Keep a motor's front bearing from moving backward out of its seat. It is a sealed 6208, Ø80 outside, and its rear face lies flush with the end of the iron hub that holds it. Take that face as datum.

The outer ring's flat face starts at Ø67.4; inside that is the seal. The hub is Ø95.9 outside and has four M4 threads on Ø88, at 45° and every 90° on. A brake body with a Ø96 bore is later pushed over the hub from behind. A splined sleeve, Ø67, turns with the shaft and starts 0.5 mm behind the datum. There is 15 mm of free length behind the hub.

The shaft can push backward with 590 N. The bearing is also bonded in its seat, so your part is the second safeguard. We build 5,000 motors a year.

A flat ring does this job, blanked from 2 mm DC01 in one compound die and zinc plated.

The neighbours set both diameters closely. The Ø72 bore clears the bearing's seal and leaves 2.5 mm round the turning spline, while still covering the outer ring's face. The Ø95 outside stays within the hub, so the brake body passes over it.

The four screw places are notches 4.5 mm wide, open to the rim. Closed holes would leave only 1.25 mm of metal outside them, less than the sheet's thickness, and such a strip tears or bulges when punched. The M4 heads reach Ø95 and so stay inside the brake's bore too.

If the bond failed, each screw would carry 590 / 4 = 148 N, which is little for an M4.

The part in build123d (millimetres):

```python
"""Bearing retainer."""

from build123d import *

CLEARANCE = {2.5: 2.7, 3: 3.4, 4: 4.5, 5: 5.5, 6: 6.6}
FRONT_SHOULDER_D = 72
RETAINER_T = 2
RETAINER_D = 95
RETAINER_PCD = 88
RETAINER_ANGLE = 45


def section(*points):
    """A half section (radius, z), to be revolved."""
    with BuildSketch(Plane.XZ) as sketch:
        Polygon(*points, align=None)
    return sketch.sketch


def band(outer, inner, z0, z1):
    return section((inner / 2, z0), (outer / 2, z0), (outer / 2, z1), (inner / 2, z1))


with BuildPart() as retainer:
    revolve(band(RETAINER_D, FRONT_SHOULDER_D, 0, RETAINER_T), Axis.Z)
    with BuildSketch():
        with PolarLocations(RETAINER_PCD / 2 + 5, 4, RETAINER_ANGLE):
            SlotCenterToCenter(10, CLEARANCE[4])
    extrude(amount=RETAINER_T, mode=Mode.SUBTRACT)

result = retainer.part
```
